Each arm of a folding quadcopter swings 117.5 degrees about a fixed upright shaft. Heights count from the lug's top face.

- Below: a pocket in the lug, 28.8 mm wide and 4 mm deep. Three M2.5 screws come up through it, 10.5 mm from the axis. The arm's lower bush slides on the pocket's filled top.
- Two plastic bushes of 12 mm bore, at 0 to 6 and 21.5 to 27.5 mm.
- A detent disc at 18.3 to 19.9 mm must not turn on the shaft. Its 12 mm bore has a flat 5.24 mm from the axis, midway between two screws. It takes about 1 N m and up to 100 N upward, against a DIN 6799 clip of size 10.
- At assembly, with the spring still free, the disc starts about 28 mm up and must already be clocked.
- Three leads pass up the middle in a 7 mm nylon sleeve.
- Thrust of 20 N acts 180 mm out. 40,000 a year.

The thrust bends the shaft with 20 N x 180 mm = 3.6 N m, most at its foot. With a 7.1 mm bore for the sleeve and 11.94 mm outside for a running fit, that is about 25 MPa. 7075 aluminium carries this easily and leaves plenty for knocks.

I turn the shaft and its 28.5 mm flange in one piece. The flange is 4 mm thick, so it fills the pocket flush, gives the bush a flat face and has depth for three tapped M2.5 holes.

The clip's groove is 10 mm across and leaves 1.45 mm of wall. It lies between the bushes, where the bending is much smaller.

One milled flat, 5.2 mm from the axis, stops the disc from turning. It runs right to the top, at 29.5 mm, so that the disc is clocked before the spring is pressed down. Chamfers at both ends of the bore spare the sleeve and leads.

CAD program (FreeCAD, mm):

```python
"""Pivot shaft; z = 0 lies 14.5 mm above the lug's top face. Its flat, on +x, lies near the middle of the arm's swing. It is long enough to clock the detent disc while the spring is still free."""

import math
import FreeCAD as App
import Part
from FreeCAD import Vector

DRUM_LOW = -13.5
SHAFT_D, SHAFT_BORE, SHAFT_FLAT, SHAFT_TOP, SHAFT_PLAY = 12, 7.1, 5.2, 15, 0.06
FLANGE_D, FLANGE_T, FLANGE_SCREW_R, FLANGE_SCREW_ANGLES = 28.5, 4, 10.5, (60, 180, 300)
BUSH_FLANGE_T = 1
LUG_TOP = DRUM_LOW - BUSH_FLANGE_T
CAM_T = 1.6
FIXED_CAM_Z = 3.8
CLIP_Z = FIXED_CAM_Z + CAM_T
CLIP_GROOVE_D = 10
CLIP_T = 1.2


def polar(radius, angle):
    return radius * math.cos(math.radians(angle)), radius * math.sin(math.radians(angle))


def turned(*corners):
    """A solid of revolution about Z through corners (r, z)."""
    points = [Vector(r, 0, z) for r, z in corners]
    face = Part.Face(Part.makePolygon(points + points[:1]))
    return face.revolve(Vector(0, 0, 0), Vector(0, 0, 1), 360)


SHAFT_R, FLANGE_Z, CLIP_GROOVE_W = (SHAFT_D - SHAFT_PLAY) / 2, LUG_TOP - FLANGE_T, CLIP_T + 0.05
SHAFT_FLAT_Z, SHAFT_CHAMFER = FIXED_CAM_Z - 0.5, 0.5

bore, c = SHAFT_BORE / 2, SHAFT_CHAMFER
shaft = turned((bore, FLANGE_Z + c), (bore + c, FLANGE_Z), (FLANGE_D / 2 - c, FLANGE_Z), (FLANGE_D / 2, FLANGE_Z + c), (FLANGE_D / 2, LUG_TOP),
               (SHAFT_R, LUG_TOP), (SHAFT_R, CLIP_Z), (CLIP_GROOVE_D / 2, CLIP_Z), (CLIP_GROOVE_D / 2, CLIP_Z + CLIP_GROOVE_W), (SHAFT_R, CLIP_Z + CLIP_GROOVE_W),
               (SHAFT_R, SHAFT_TOP - c), (SHAFT_R - c, SHAFT_TOP), (bore + c, SHAFT_TOP), (bore, SHAFT_TOP - c))
shaft = shaft.cut(Part.makeBox(SHAFT_D - SHAFT_FLAT, 2 * SHAFT_D, SHAFT_TOP - SHAFT_FLAT_Z, Vector(SHAFT_FLAT, -SHAFT_D, SHAFT_FLAT_Z)))
for angle in FLANGE_SCREW_ANGLES:
    x, y = polar(FLANGE_SCREW_R, angle)
    shaft = shaft.cut(Part.makeCylinder(2.5 / 2, FLANGE_T + 2, Vector(x, y, FLANGE_Z - 1)))  # M2.5

result = shaft
Part.show(result)
```
